This shaft carries one rotor of a toy quadcopter, with a plastic gear pressed on below and a plastic propeller adapter above. It runs in two bronze bushes with 1.5 mm bores, each 2 mm long, whose outer faces are 15 mm apart. The gear's hub is 3.2 mm long, the adapter can grip over 4.2 mm, and each stops 0.15 mm short of its bush. The shaft is put in from above with the adapter already on it, and the gear follows from below. It turns at up to 5,000 rpm with 4.9 mN m and lifts 0.3 N. In a tumble the propeller is knocked sideways about 10 mm above the upper bush, and the shaft should stand as much of that as the bushes' bore allows. We need 400,000 a year.

The torque is tiny; crashes size this shaft. Bending is worst at the upper bush, where the journal is 1.46 mm across. In 420 stainless, hardened to about 1,300 MPa yield, it takes 1,300 × 0.306 mm³ / 10 mm = 40 N at the propeller before it stays bent. Soft steel would give way at roughly a quarter of that.

The journal leaves 0.04 mm in the 1.5 mm bushes. Above them the shaft keeps the wire's full 1.5 mm, for the adapter's 4.2 mm grip.

The lower end is thinned to 1.3 mm, because its knurl must pass through both bushes on the way in. Only the small tooth force bends it there. Both ends have lead-ins for the press fits, and the whole shaft is 22.7 mm long.

At this number, wire is cut and thinned on a header, which wastes no metal. The seats are then knurled, the shaft is hardened, and only the journal is ground.

CAD program (build123d, mm):

```python
"""Rotor shaft."""

from build123d import *

GEAR_HUB_H = 3.2
LEAD_IN = 0.3
TUBE_Z = 20.8
TUBE_TOP = 35.8
SHAFT_D, JOURNAL_D, SHAFT_END_D = 1.5, 1.46, 1.3  # the thin end takes the gear, where only the small tooth force bends it
END_FLOAT = 0.15  # at each bush
GEAR_Z = TUBE_Z - END_FLOAT - GEAR_HUB_H
ADAPTER_Z = TUBE_TOP + END_FLOAT
ADAPTER_GRIP = 4.2


def shaft_profile(journal_d):
    """From the thin knurled end in the gear, over the journal, to the knurled end in the adapter, which keeps the wire's full section."""
    step, end = ADAPTER_Z - GEAR_Z, SHAFT_END_D / 2
    top = step + ADAPTER_GRIP
    run_out = [(journal_d / 2, step), (SHAFT_D / 2, step + LEAD_IN)] if journal_d < SHAFT_D else []
    return [(0, 0), (end - 0.15, 0), (end, LEAD_IN), (end, GEAR_HUB_H - 0.2), (journal_d / 2, GEAR_HUB_H), *run_out, (SHAFT_D / 2, top - LEAD_IN), (SHAFT_D / 2 - 0.15, top), (0, top)]


with BuildPart() as shaft:
    with BuildSketch(Plane.XZ):
        Polygon(*shaft_profile(JOURNAL_D), align=None)
    revolve(axis=Axis.Z)

result = shaft.part
```
